Two pulleys and a 15 mm toothed belt on a tapping unit need a housing that also carries the motor. Datum is the spindle's axis and the deck below. The motor's axis is at X -259.3. It has an 80 mm spigot, four M6 threads on a 100 mm circle at 45 degrees and a 40 mm shaft, weighs 13.5 kg, and must shift 2 mm each way. Both pulleys' rims occupy heights 18 to 40, and the motor's has a 31.5 mm hub that reaches up to the motor; their flanges are 81 mm across at the spindle and 43 at the motor. A 47 x 12 bearing starts at height 42. M6 screws come up through the deck at (-322, ±40) and (-100, ±46), with 5 mm dowels at (-322, 0) and (-70, 46). Two M8 screws pass down at (40, ±40). A switch tower stands on M6 studs at (18, -35) and (-18, 35). A junction box is screwed on top with two M4 screws at (-90, ±43). Belt pull is about 270 N. Four a year.

Four a year don't pay for a casting, so the housing is milled from one block of 6061-T6, 382 x 104 x 60 mm. At 60 mm high, the motor's 40 mm shaft ends at height 20, inside its pulley.

The underside is pocketed 42 mm deep: 88 mm round at the spindle, 80 wide along the belt and 94 square at the motor. The big pulley's flange keeps 3.4 mm all round. The roof left above is 18 mm thick; it carries the motor and holds the 47 mm bearing seat, 12.1 deep. Seat and dowel holes are all worked from the underside, so the bearing lines up with the deck.

The motor's opening is 84 mm for an 80 mm spigot, and its screw holes are 10 mm for M6. That gives the 2 mm shift for tensioning. The deck's screws find M6 threads 17 mm deep.

The model, in OpenSCAD:

```openscad
// Belt housing.

$fn = 192;
eps = 0.01;

UP = [0, 0, 0];
DOWN = [180, 0, 0];
PITCH = [[3, 0.5], [4, 0.7], [5, 0.8], [6, 1], [8, 1.25], [10, 1.5], [12, 1.75], [16, 2]];  // ISO 261
CLEAR = [[3, 3.4], [4, 4.5], [5, 5.5], [6, 6.6], [8, 9], [10, 11], [12, 13.5]];  // ISO 273

function polar(radius, angle, z = 0) = [radius * cos(angle), radius * sin(angle), z];

function circle_of(diameter, count, z = 0, first = 0) =
    [for (k = [0 : count - 1]) polar(diameter / 2, first + 360 * k / count, z)];

function grid(xs, ys, z = 0) = [for (x = xs, y = ys) [x, y, z]];

function both(half, middle = 0) = [middle - half, middle + half];

function lifted(points, z) = [for (p = points) [p.x, p.y, z]];

// A box between these limits; its upright edges may be rounded.
module block(xs, ys, zs, radius = 0) {
    translate([xs[0], ys[0], zs[0]])
        linear_extrude(zs[1] - zs[0])
            offset(r = radius) offset(delta = -radius)
                square([xs[1] - xs[0], ys[1] - ys[0]]);
}

// Holes into the face that looks along way.
module holes(points, way, diameter, depth, lead_in = 0) {
    for (p = points)
        translate(p) rotate(way) {
            translate([0, 0, -depth])
                cylinder(d = diameter, h = depth + eps);
            if (lead_in > 0)
                translate([0, 0, -lead_in])
                    cylinder(r1 = diameter / 2, r2 = diameter / 2 + lead_in + eps, h = lead_in + eps);
        }
}

// Blind threads; the core hole goes three pitches deeper.
module tapped(points, way, size, depth) {
    pitch = lookup(size, PITCH);
    holes(points, way, size - pitch, depth + 3 * pitch);
    holes(points, way, size, depth);
}

BARREL = 104;
TIE_SCREWS = grid(both(40), both(40));
BESIDE_BELT = [TIE_SCREWS[2], TIE_SCREWS[3]];
BELT_BOX_END = -330;
BELT_BOX_H = 60;
TAP_MOTOR_X = -259.3;
BELT_BOX_SCREWS = concat(grid([-322], both(40)), grid([-100], both(46)));
TAP_MOTOR_SCREWS = circle_of(100, 4, 0, 45);  // IEC 80 B14
BELT_BOX_DOWELS = [[-322, 0, 0], [-70, 46, 0]];
TOWER_RODS = [[18, -35, 0], [-18, 35, 0]];
JUNCTION_SCREWS = grid([-90], both(43));

module belt_box_outline(height) {
    linear_extrude(height)
        hull() {
            for (y = both(BARREL / 2 - 16))
                translate([BELT_BOX_END + 16, y]) circle(16);
            for (y = both(BARREL / 2 - 3))
                translate([BARREL / 2 - 3, y]) circle(3);
        }
}

room = 42;

difference() {
    belt_box_outline(BELT_BOX_H);
    block([TAP_MOTOR_X, 0], both(40), [-eps, room]);
    block(both(47, TAP_MOTOR_X), both(47), [-eps, room], 10);
    holes([[0, 0, 0]], DOWN, 88, room);
    holes([[0, 0, room]], DOWN, 47, 12.1, 0.5);
    holes([[0, 0, 0]], DOWN, 41, BELT_BOX_H + eps);
    holes([[TAP_MOTOR_X, 0, BELT_BOX_H]], UP, 84, BELT_BOX_H, 0.5);  // the motor shifts 2 each way, to tension the belt
    holes([for (p = TAP_MOTOR_SCREWS) [p.x + TAP_MOTOR_X, p.y, room]], DOWN, 10, BELT_BOX_H);
    holes(BESIDE_BELT, DOWN, lookup(8, CLEAR), BELT_BOX_H + eps);
    tapped(BELT_BOX_SCREWS, DOWN, 6, 17);
    holes(BELT_BOX_DOWELS, DOWN, 5, 11);
    holes(lifted(TOWER_RODS, BELT_BOX_H), UP, 6, BELT_BOX_H - room + eps);
    tapped(lifted(JUNCTION_SCREWS, BELT_BOX_H), UP, 4, 10);
}
```
